Turning a faucet's hot knob anticlockwise must raise a rubber washer off its seat. This part links the two. Heights are above the seat's lip, valve shut.

- Washer: 13.8 × 3 mm, 4 mm hole, held by an M4 × 8 screw, squeezed to 2.6 mm. The lip is 12.6 mm across.
- Bonnet: right-hand stub trapezoidal thread, 13 mm, 3 mm lead, from 8.1 to 16.8 mm; clearance above that; a 10 mm seal bore from 22.3 to 29.8 mm.
- Travel is 3 mm in one turn, ended by the bonnet's foot at 8.1 mm.
- O-ring 7.5 × 1.5 mm, fitted over the top end.
- Knob socket: 18 involute splines, module 0.5, pressure angle 25°, profile shift −0.2, its floor at 39.1 mm, with an M4 screw reaching 6 mm in.
- The part enters through a 17 mm opening.
- 5.1 N m from a forced knob; water to 71 °C.
- 60,000 a year.

The stem is turned from brass bar, with its splines hobbed. At the foot, a 16 mm cup passes the opening and holds the washer in a rim 2 mm deep, so 1 mm of rubber stands proud. The cup's back is 2.5 mm thick, which puts its top at 5.1 mm, exactly 3 mm below the bonnet's foot: the opening stop.

The 9.92 mm shaft runs in the 10 mm bore. A groove 7.6 mm across squeezes the O-ring by 20%, and stays inside the bore at both ends of travel, with 1.8 mm to spare below for washer wear.

Above it a ramp falls to a 7.5 mm neck. The O-ring rolls up the ramp, and a 32 mm hob can run out there. The splines are 9.8 mm across and 6 mm long. The neck round the tapped M4 hole is weakest: 5,100 × 3.75 / 286 = 67 MPa in shear, which drawn brass bears.

The part in CadQuery (millimetres):

```python
"""Hot stem. Z counts up from the floor of its cup, 2.6 mm above the seat's lip when the valve is shut."""

from math import acos, cos, pi, radians, tan
import cadquery as cq

SCREW = (4, 0.7)
CUP_D, CUP_BORE, CUP_RIM, CUP_BACK = 16, 14, 2, 2.5
STEM_THREAD, LEAD, THREAD_H, FLANK = 13, 3, 1, 15  # stub trapezoid with a lead angle of 4.5 degrees
CREST_PLAY, FLANK_PLAY, THREAD_FROM, THREAD_TO = 0.15, 0.08, 7, 15
STEM_RELIEF, GROOVE_Z = 10.5, 5  # the thread's groove passes this height on the +X side
STEM_D, GROOVE_D, GROOVE_FROM, GROOVE_W = 9.92, 7.6, 21.5, 2  # the O-ring stays in its bore while the washer wears 2 mm
NECK_D, RAMP_FROM, NECK_FROM = 7.5, 24.5, 26.5  # the O-ring rolls up the ramp to its groove
SPLINE_FROM, STEM_L = 30.5, 36.5  # neck and ramp let a 32 mm hob run out
TEETH, MODULE, SHIFT, SPLINE_ANGLE = 18, 0.5, -0.2, 25
SPLINE_D, SPLINE_ROOT = MODULE * (TEETH + 2 * SHIFT + 2), MODULE * (TEETH + 2 * SHIFT - 2.5)
TAP_L = 9.5
PILOT_L = 11.5


def tap_drill(thread):
    return round((thread[0] - thread[1]) * 20) / 20


def turned(outline):
    """A solid of revolution about Z from (radius, z) corners."""
    return cq.Workplane("XZ").polyline(outline).close().revolve(360, (0, 0, 0), (0, 1, 0))


def groove_width(radius):
    """Width of the stem thread's groove at a radius."""
    rise = radius - (STEM_THREAD - THREAD_H) / 2
    return LEAD / 2 + FLANK_PLAY + 2 * tan(radians(FLANK)) * rise


def thread_turn():
    """One turn of the groove of the stem's thread."""
    major, minor = STEM_THREAD / 2, STEM_THREAD / 2 - THREAD_H
    floor, mouth = minor - CREST_PLAY, major + 0.3
    profile = [(r, side * groove_width(r) / 2) for r, side in ((floor, -1), (mouth, -1), (mouth, 1), (floor, 1))]
    helix = cq.Workplane(obj=cq.Wire.makeHelix(LEAD, LEAD, major))
    return cq.Workplane("XZ").polyline(profile).close().sweep(helix, isFrenet=True)


def spline_shaft(root, tip, length):
    """The involute serrations between stem and knob."""
    angle = radians(SPLINE_ANGLE)
    base = MODULE * TEETH / 2 * cos(angle)
    roll = lambda r: acos(min(base / r, 1))
    half = lambda r: r * ((pi / 2 + 2 * SHIFT * tan(angle)) / TEETH + tan(angle) - angle - tan(roll(r)) + roll(r))
    flank = [(r, half(r)) for r in (root - 0.2, base + 0.2, tip)]
    tooth = cq.Workplane("XY").polyline([(r, -w) for r, w in flank] + flank[::-1]).close().extrude(length)
    shaft = cq.Workplane("XY").circle(root).extrude(length)
    for i in range(TEETH):
        shaft = shaft.union(tooth.rotate((0, 0, 0), (0, 0, 1), i * 360 / TEETH))
    return shaft


def stem_outline():
    cup, crest, root, shaft, neck, spline = CUP_D / 2, STEM_THREAD / 2, STEM_RELIEF / 2, STEM_D / 2, NECK_D / 2, SPLINE_D / 2
    return [(spline - 0.5, STEM_L), (spline, STEM_L - 0.5), (spline, SPLINE_FROM), (neck, SPLINE_FROM), (neck, NECK_FROM), (shaft, RAMP_FROM),
            (shaft, GROOVE_FROM + GROOVE_W), (GROOVE_D / 2, GROOVE_FROM + GROOVE_W), (GROOVE_D / 2, GROOVE_FROM), (shaft, GROOVE_FROM),
            (shaft, THREAD_TO), (root, THREAD_TO), (crest, THREAD_TO - 0.8), (crest, THREAD_FROM), (root, THREAD_FROM), (root, CUP_BACK),
            (cup, CUP_BACK), (cup, -CUP_RIM)]


stem = turned([(0, STEM_L), *stem_outline(), (CUP_BORE / 2, -CUP_RIM), (CUP_BORE / 2, 0), (0, 0)])

groove = thread_turn()
for z in range(GROOVE_Z, THREAD_TO + 1, LEAD):
    stem = stem.cut(groove.translate((0, 0, z)))

spline_l = STEM_L - SPLINE_FROM
spline_gaps = cq.Workplane("XY").circle(STEM_D).extrude(spline_l).cut(spline_shaft(SPLINE_ROOT / 2, SPLINE_D / 2, spline_l))
stem = stem.cut(spline_gaps.translate((0, 0, SPLINE_FROM)))

pilot = tap_drill(SCREW) / 2
screw_hole = turned([(0, 0), (SCREW[0] / 2 + 0.2, 0), (SCREW[0] / 2, -0.35), (SCREW[0] / 2, -TAP_L), (pilot, -TAP_L), (pilot, -PILOT_L), (0, -PILOT_L - 1)])
stem = stem.cut(screw_hole.translate((0, 0, STEM_L))).cut(screw_hole.rotate((0, 0, 0), (1, 0, 0), 180))

result = stem
```
